- Bearing block for the lever that lowers the weights of a hardness tester. The smallest force is 10 gf, so the lever must swing freely and stay in line.
- Datum: chassis top, below the lever's pivot axis. x runs along that axis, y toward the motor.
- Pivot axis 6.5 mm up. The lever is 10 mm wide and 7 mm high, centred on it, and swings 1.3°.
- Pin 4 mm, 30 mm long, in two flanged ball bearings 4 x 9 x 4, flange 10.3 x 1 mm, whose flanges start at x = ±10.
- The chassis has 3 mm dowels at (±9.5, 10), standing 5 mm high, and M4 threads at (±16, 9).
- Room: a tunnel 46 mm wide and 21 mm high, screw heads included. A sliding part comes to y = 16.
- Load: 9.81 N of weights at 95 mm and the cam's 16.4 N at 56.7 mm on the other side, so 26 N downward.
- 400 pieces a year, indoors.

Both bearings must line up, or the lever binds. One solid block lets their 9.01 mm seats be bored in line, and the bearings slide in. At 26 N, 13 N on each bearing, milled aluminium is ample, and indoors it needs no coating.

The lever passes through a gate 10.4 mm wide, 0.2 mm clear on each side, and 11.5 mm high, 1.5 mm above the lever. The block is 44 x 23 x 14 mm. With 4 mm screw heads it stands 18 mm high in the 21 mm tunnel, and it ends at y = 14, 2 mm from the sliding part.

An 11 mm counterbore from each end stops at x = ±10. The flanges bear on its floor, which sets the bearings' places. Only 1 mm of metal remains below it, but the load presses the block onto the chassis, which backs it.

One dowel fits a hole and the other a slot 1 mm longer than wide, so their distance needn't match exactly. The two M4 screws pass beside the counterbores.

CAD program (build123d, mm):

```python
"""Pivot block."""

from build123d import *

RIGHT = (1, 0, 0)
UP = (0, 0, 1)
SIDES = (-1, 1)
ORIGIN = (0, 0, 0)
PAD_Z = 451
CHASSIS_T = 8
DECK = PAD_Z + CHASSIS_T
DOWEL = 3
DOWEL_DEPTH = 6.5
DOWEL_SLOT = 1  # the second dowel of a pair stands in a slot, so much longer than wide
LEVER_Z = 465.5
LEVER_W = 10
LEVER_BEARING = (4, 9, 4)
LEVER_FLANGE_X = 10
PIVOT_HALF, PIVOT_SPAN, PIVOT_H, PIVOT_GATE, PIVOT_HOLE, PIVOT_SCREWS = 22, (-9, 14), 14, (LEVER_W + 0.4, 11.5), 11, [(s * 16, 9) for s in SIDES]
PIVOT_DOWELS = [(s * 9.5, 10) for s in SIDES]
LEVER_SEAT = LEVER_BEARING[1] + 0.01
METRIC = {2: (0.4, 2.4, 3.8, 1.5), 2.5: (0.45, 2.9, 4.5, 2), 3: (0.5, 3.4, 5.5, 2.5), 4: (0.7, 4.5, 7, 3), 5: (0.8, 5.5, 8.5, 4), 6: (1, 6.6, 10, 5), 8: (1.25, 9, 13, 6), 10: (1.5, 11, 16, 8)}
LOW = (Align.CENTER, Align.CENTER, Align.MIN)


def at(point, way=UP, x=None):
    """The place at a point, with its z axis along way."""
    return Plane(point, x_dir=x, z_dir=way).location


def moved(point, way, distance):
    return tuple(p + distance * v for p, v in zip(point, way))


def level(points, z):
    return [(p[0], p[1], z) for p in points]


def block(x0, x1, y0, y1, z0, z1, mode=Mode.ADD):
    with Locations(((x0 + x1) / 2, (y0 + y1) / 2, (z0 + z1) / 2)):
        Box(abs(x1 - x0), abs(y1 - y0), abs(z1 - z0), mode=mode)


def dowel_slot(d, pair):
    """The sketch of the slot for the second of two dowels. It points at the first, so that their distance needn't match."""
    first, second = level(pair, 0)
    with BuildSketch() as sketch:
        SlotOverall(d + DOWEL_SLOT, d)
    return at(second, UP, moved(second, first, -1)) * sketch.sketch


def boss(d, length, points=(ORIGIN,), way=UP, mode=Mode.ADD):
    with Locations(*[at(p, way) for p in points]):
        Cylinder(d / 2, length, align=LOW, mode=mode)


def drill(d, depth, points=(ORIGIN,), way=UP):
    boss(d, depth, points, way, Mode.SUBTRACT)


def locate(d, depth, pair):
    """A hole and a slot that slip over two dowels."""
    drill(d, depth, level(pair[:1], 0))
    extrude(dowel_slot(d, pair), depth, mode=Mode.SUBTRACT)


def clear(d, depth, points, way, sink=0.0):
    """Clearance holes for a screw, counterbored so deep for its cap head."""
    drill(METRIC[d][1], depth, points, way)
    if sink:
        drill(METRIC[d][2] + 0.5, sink, points, way)


(gate, height), axis = PIVOT_GATE, LEVER_Z - DECK
with BuildPart() as part:
    block(-PIVOT_HALF, PIVOT_HALF, *PIVOT_SPAN, 0, PIVOT_H)
    block(-gate / 2, gate / 2, *PIVOT_SPAN, 0, height, Mode.SUBTRACT)
    drill(LEVER_SEAT, 2 * PIVOT_HALF, [(-PIVOT_HALF, 0, axis)], RIGHT)
    for s in SIDES:
        drill(PIVOT_HOLE, PIVOT_HALF, [(s * LEVER_FLANGE_X, 0, axis)], (s, 0, 0))
    clear(4, PIVOT_H, level(PIVOT_SCREWS, 0), UP)
    locate(DOWEL, DOWEL_DEPTH, PIVOT_DOWELS)

result = part.part
```
